Two of these per breaker, 2,000 a year, join the breaker's side plates to its mount plate.

- Datum: front face of the mount plate; heights from the chisel's axis.
- Mount plate: flat from height −104 to 155.
- Side plate: 8 mm thick, starts 25 mm ahead of the datum and covers heights −166 to 70. The lug lies flat on its outer face.
- Top rib: 10 mm thick, underside at height 137, 96 mm deep here. It has a slot of 14.4 x 10.4 mm, long side fore and aft, centred 59 mm ahead.
- Two gussets meet the outer face at heights 17 to 27 and −86 to −76.
- Load: 3 kN of push towards the mount plate, and about 400 N of weight some 0.5 m ahead.
- Hammer vibration, rain and mud.

Vibration makes the welds the concern, not the static load. The 400 N at 0.5 m is 200 N·m, and a 10 x 227 mm root carries that at about 2 MPa. So the lug is shaped to give long welds.

It is laser cut from 10 mm S355 and painted with the frame. It runs 160 mm forward and so laps the side plate by 135 mm. The lower edge at −90 puts metal behind the lower gusset.

A 14 mm tab comes up through the rib's slot and ends flush with its top. It sets the two pieces in place for welding and lets them be welded from above as well. The front edge slopes back from height 75 to the rib, ending 10 mm short of the rib's edge to leave a ledge for the fillet. The two front corners are rounded to 10 mm.

CAD program (CadQuery, mm):

```python
"""Lug."""

import cadquery as cq

PLATE_T = 10
RIB_DEPTH = 96
RIB_Z = 137
LUG_L, LUG_LOW, LUG_NOSE = 160, -90, 75  # lapped over the side plates
TAB_X = 59
TAB_L = 14

plate = (
    cq.Workplane("XY")
    .polyline([(0, LUG_LOW), (LUG_L, LUG_LOW), (LUG_L, LUG_NOSE), (RIB_DEPTH - 10, RIB_Z), (0, RIB_Z)])
    .close()
    .extrude(PLATE_T)
    .edges("|Z")
    .edges(">X")
    .fillet(10)
)

tab = cq.Workplane("XY").center(TAB_X, RIB_Z).rect(TAB_L, 2 * PLATE_T).extrude(PLATE_T)

result = plate.union(tab)
```
